- A floor robot parks over a station, and a sprung pin touches this contact from below. It carries 2 A at 16 V to a wire inside the robot.
- Datum: the contact's centre, on the underside of a plastic cover.
- The pin's centre lands within 8 mm of the datum in any direction.
- The cover is 2.4 mm thick here, with a flat plinth of about 26 x 28 mm. It has two slots, 1.2 wide and 6.6 long, centred 10.85 mm to the left and right.
- The face is wiped by the pin at each docking, and slides over carpet and damp dust.
- Nothing may stand more than 1 mm below the plinth.
- Needed: 300,000 a year.

This is a thin conductor with a large flat face, wanted in large numbers, so it is stamped from 0.4 mm brass strip in a progressive die. Brass conducts well and takes the tight bends; 5 µm of nickel protects the face from wear and tarnish.

The plate is 21.5 x 23 mm, so a pin 8 mm off centre still lands on flat metal. Two tabs, 6 mm wide, are bent up with a 0.4 mm inside radius and pass through the slots. Notches beside each tab keep the bend clear of the plate's edge.

The tabs stand 6 mm high for fitting, then fold inward on the cover. Each leaves about 2.7 mm lying flat, which clamps the plate without screws or glue and gives the wire a place to join. At 2 A, one tab of 2.4 mm² carries 0.8 A/mm².

The part in CadQuery (millimetres):

```python
"""Charging pad. A plate with two tabs that go up through the bottom cover and are then folded down on it.
z = 0 is the face that the pin wipes; the datum, on the cover's underside, is at z = 0.4."""

import math
import cadquery as cq

WALL = 2
PAD_W = 21.5
PAD_L = 23
PAD_T = 0.4
PAD_TAB = 6
PAD_TAB_H = 6

half, radius, land = PAD_W / 2 - 0.6, PAD_T, PAD_T + 0.4 + WALL
low, high = PAD_T + radius, land - radius
outer = radius + PAD_T
tip = half - PAD_TAB_H + high + math.pi / 2 * (radius + PAD_T / 2)
diag = math.sqrt(0.5)  # middle of a quarter bend

plate = (
    cq.Workplane("XY")
    .rect(PAD_W, PAD_L)
    .extrude(PAD_T)
    .edges("|Z")
    .fillet(1.8)
)
notches = (
    cq.Workplane("XY")
    .pushPoints([(-(half + 1), 0), (half + 1, 0)])
    .rect(2, PAD_TAB + 1.6)
    .extrude(PAD_T)
)

# the folded right tab, from the plate's edge up and back over the cover
tab = (
    cq.Workplane("XZ")
    .moveTo(half, 0)
    .threePointArc((half + outer * diag, low - outer * diag), (half + outer, low))
    .lineTo(half + outer, high)
    .threePointArc((half + outer * diag, high + outer * diag), (half, land + PAD_T))
    .lineTo(tip, land + PAD_T)
    .lineTo(tip, land)
    .lineTo(half, land)
    .threePointArc((half + radius * diag, high + radius * diag), (half + radius, high))
    .lineTo(half + radius, low)
    .threePointArc((half + radius * diag, low - radius * diag), (half, PAD_T))
    .close()
    .extrude(PAD_TAB / 2, both=True)
)

result = plate.cut(notches).union(tab).union(tab.mirror("YZ"))
```
